Each bottom roller of a crawler turns on a fixed shaft, six in a machine, 1,200 a year. Design the shaft. Lengths count from its middle.

Two ball bearings, 25 × 52 × 15, have their inner faces at 24.5 mm. Outside each, a collar is pressed on and reaches to 53.75 mm, where the frame's wall is drawn up against it. The outer wall is 6 mm thick and the inner one 10.

The shaft is lifted from below into a slot in each wall, 25.4 wide, with corner radii of 4. The slot's closed top lies 9 mm above the shaft's axis and must take the weight. A stone can put 6 kN on one roller. One M12 screw at each end, over a thick washer on the wall's outside, holds the wall against the collar. The shaft mustn't turn. Mud and water are normal.

Weight should go straight into the walls, without relying on the screws' grip. Both ends therefore have a flat 9 mm above the axis that bears on the slot's top and also stops the shaft from turning. Each is 17.3 wide, which keeps it inside the slot's corner radii. With 4.5 mm in the wall, 3 kN gives 39 MPa.

The shaft is 116.5 long. Its ends stay at least 1.5 mm below the walls' outer faces, so the washers clamp the walls onto the collars and never touch the shaft.

Between the bearings it is 31 in diameter, which makes their shoulders. The seats are 25. At a bearing's middle the bending is 3 kN × 24 mm = 72 N m, or 50 MPa with the M12 hole taken off. It is turned from 42CrMo4 and tapped 28 deep at both ends. Both flats are milled in one set-up so that they lie in one plane, and the journals are ground.

CAD program (build123d, mm):

```python
"""Roller shaft. It lies along z with its middle at z = 0, and y points up."""

import math
from build123d import *

WALL = 6
FRAME_W = 120
INSIDE = FRAME_W / 2 - WALL
ROLLER_W = 100
SHAFT_FLAT = 9
FIT_PLAY = 0.5  # a roller with its collars goes in between the welded, painted walls with this play; its screws then draw the walls up
SHAFT_END = 4.5
SHAFT_SET_BACK = 0.5
ROLLER = dict(bearing=(25, 52, 15), seal=(35, 55, 7), ring=33.6, seat=24.5, shoulder=31, abutment=46, width=ROLLER_W, face=INSIDE - FIT_PLAY / 2, screw=(12, 28, 34))
TAP_DRILL = {6: 5, 8: 6.8, 10: 8.5, 12: 10.2, 16: 14}
HANGING = (Align.CENTER, Align.CENTER, Align.MAX)


def tan(degrees):
    return math.tan(math.radians(degrees))


def both_ends(half):
    """A turned section from its half at positive z."""
    return half + [(r, -z) for r, z in reversed(half) if z]


def turned(section):
    with BuildPart() as part:
        with BuildSketch(Plane.XZ):
            Polygon(*section, align=None)
        revolve(axis=Axis.Z)
    return part.part


def drilled(d, depth):
    """What a drill of 140 degrees takes out, downward from z = 0."""
    return turned([(0, 0), (0, -depth - d / 2 * tan(20)), (d / 2, -depth), (d / 2, 0)])


def shaft_end(wheel):
    return wheel["face"] + SHAFT_END


def shaft_side(wheel):
    """Half of a shaft's outside, from its end to the shoulder. A "spigot" would make the ends thinner; this shaft has none."""
    r, end, neck = wheel["bearing"][0] / 2, shaft_end(wheel), wheel["face"] - SHAFT_SET_BACK
    tip = wheel.get("spigot", 2 * r) / 2
    spigot = [(tip, neck), (r - 1, neck), (r, neck - 1)] if tip < r else []
    return [(tip - 0.5, end), (tip, end - 0.5), *spigot, (r, wheel["seat"]), (wheel["shoulder"] / 2, wheel["seat"])]


def wheel_shaft(wheel):
    size, thread_depth, drill_depth = wheel["screw"]
    body, pilot = turned(both_ends([(0, shaft_end(wheel)), *shaft_side(wheel)])), drilled(TAP_DRILL[size], drill_depth)
    with BuildPart() as shaft:
        add(body)
        with Locations(*[Rot(turn, 0, 0) * Pos(0, 0, shaft_end(wheel)) for turn in (0, 180)]):
            Cylinder(size / 2, thread_depth, align=HANGING, mode=Mode.SUBTRACT)
            add(pilot, mode=Mode.SUBTRACT)
    return shaft.part


blank, neck = wheel_shaft(ROLLER), ROLLER["face"] - SHAFT_SET_BACK
with BuildPart() as shaft:
    add(blank)
    with Locations(*[Rot(0, turn, 0) * Pos(0, SHAFT_FLAT, neck) for turn in (0, 180)]):
        Box(*[ROLLER["bearing"][0]] * 3, align=(Align.CENTER, Align.MIN, Align.MIN), mode=Mode.SUBTRACT)

result = shaft.part
```
